On each side of a lifting carriage, this part hangs an overhung beam on a 100 mm square post; 40 are needed a year. From the post's centre line, level with the beam's middle, on the beam's outer face: the post begins 17 mm outward. The beam is held by M10 screws at x = ±60 and ±95, z = -43 and 40 mm, and a cross tie by M10 at x = ±42, z = 185 and 253. Wheels of 80 mm, rated 2.9 kN, roll on the post's front and rear faces with 0.4 mm squeeze, on pins for 16.1 mm holes. They must take a tilting moment of 1.35 kN m. A side wheel 80 x 30, centred at x = -30, z = -195 and 22.6 mm inward, rolls on the post's inner face; it is pushed backward into place, until its pin's 28 mm shank is home in a lug behind it. An M20 x 1.5 locking bolt faces the post at x = 0, z = -273. Heights from -330 to 300 are free.

The wheels' rating sets the height. With 1.35 kN m and 2.9 kN, the upper and lower wheels must be at least 466 mm apart. I space them 489 mm, for 2.76 kN, which makes the plate 575 mm high and 230 mm wide.

Only 17 mm lies between beam and post. A 12 mm plate leaves 5 mm of air, and gives M10 more than a diameter of thread, so every screw goes into tapped holes with no nut in the gap. Moment and weight together load the outermost of the beam's eight screws with about 2.6 kN, which friction under the heads can hold.

The side wheel has to pass through the plate. Where it does, it is 66 mm high, so the window is 76 mm. Forward of the wheel the window runs on by 34 mm, so that the wheel can go in ahead of its place and slide back with its 28 mm shank.

S235, laser-cut, then drilled and tapped; zinc-plated after its lugs are welded on.

CAD program (build123d, mm):

```python
"""Wheel plate. The origin is opposite the post's centre line, level with the middle of the beam, and in the middle of the plate's thickness: 6 mm outward of the beam's outer face. y points outward."""

from collections import namedtuple
from build123d import *

FRONT, REAR, FAR, NEAR, UP, DOWN = (Vector(v) for v in ((1, 0, 0), (-1, 0, 0), (0, 1, 0), (0, -1, 0), (0, 0, 1), (0, 0, -1)))
SIDES = (-1, 1)
Tube = namedtuple("Tube", "w h wall")
POST = Tube(100, 100, 5)
WHEEL_D = 80
WHEEL_PRELOAD = 0.4
NARROW_W = 30
SPIGOT_L = 28
PIN_HOLE = 16.1
BEAM_TOP = 2560
BEAM_H = 130
BEAM_Z = BEAM_TOP - BEAM_H / 2
THICK = 12
WHEEL_PLATE_W, WHEEL_PLATE_Z, GUIDE_WHEEL_Z = 230, (2190, 2765), (2234, 2723)
GUIDE_WHEEL_X = POST.w / 2 + WHEEL_D / 2 - WHEEL_PRELOAD
SIDE_WHEEL_X = -30
SIDE_WHEEL_Z = 2300
BEAM_SCREWS = [(x, z) for x in (-95, -60, 60, 95) for z in (2452, 2535)]
BOLT_THREAD = 20
BOLT_Z = 2222
TIE_SCREWS = [(x, z) for x in (-42, 42) for z in (2680, 2748)]


def facing(point, way=UP, x=None):
    """A place whose z axis points along way."""
    return Plane(origin=point, x_dir=x, z_dir=way).location


def boss(d, way, length, *points, mode=Mode.ADD):
    with Locations(*[facing(p, way) for p in points]):
        Cylinder(d / 2, length, align=(Align.CENTER, Align.CENTER, Align.MIN), mode=mode)


def drill(d, way, depth, *points):
    boss(d, way, depth, *points, mode=Mode.SUBTRACT)


def across(way, start=0):
    """The sketch plane square to an axis, with z upward in it where it can be."""
    return Plane(origin=way * start, x_dir=FAR if way.X else FRONT, z_dir=NEAR if way.Y else way)


def plate(way, thickness, *corners, radius=0, mode=Mode.ADD):
    """A flat outline, half its thickness to each side of the sketch plane. Two corners give a rectangle."""
    if len(corners) == 2:
        (u0, v0), (u1, v1) = corners
        corners = ((u0, v0), (u1, v0), (u1, v1), (u0, v1))
    with BuildSketch(across(way, -thickness / 2)) as outline:
        Polygon(*corners, align=None)
        if radius:
            fillet(outline.vertices(), radius)
    extrude(outline.sketch, thickness, dir=way, mode=mode)


face, window = -THICK / 2, SIDE_WHEEL_Z - BEAM_Z
with BuildPart() as part:
    plate(FAR, THICK, (-WHEEL_PLATE_W / 2, WHEEL_PLATE_Z[0] - BEAM_Z), (WHEEL_PLATE_W / 2, WHEEL_PLATE_Z[1] - BEAM_Z), radius=6)
    plate(FAR, THICK, (SIDE_WHEEL_X - NARROW_W / 2 - 4, window - 38), (SIDE_WHEEL_X + NARROW_W / 2 + SPIGOT_L + 6, window + 38), radius=6, mode=Mode.SUBTRACT)
    drill(PIN_HOLE, FAR, THICK, *[(s * GUIDE_WHEEL_X, face, z - BEAM_Z) for s in SIDES for z in GUIDE_WHEEL_Z])
    drill(10, FAR, THICK, *[(x, face, z - BEAM_Z) for x, z in BEAM_SCREWS + TIE_SCREWS])
    drill(BOLT_THREAD, FAR, THICK, (0, face, BOLT_Z - BEAM_Z))

result = part.part
```
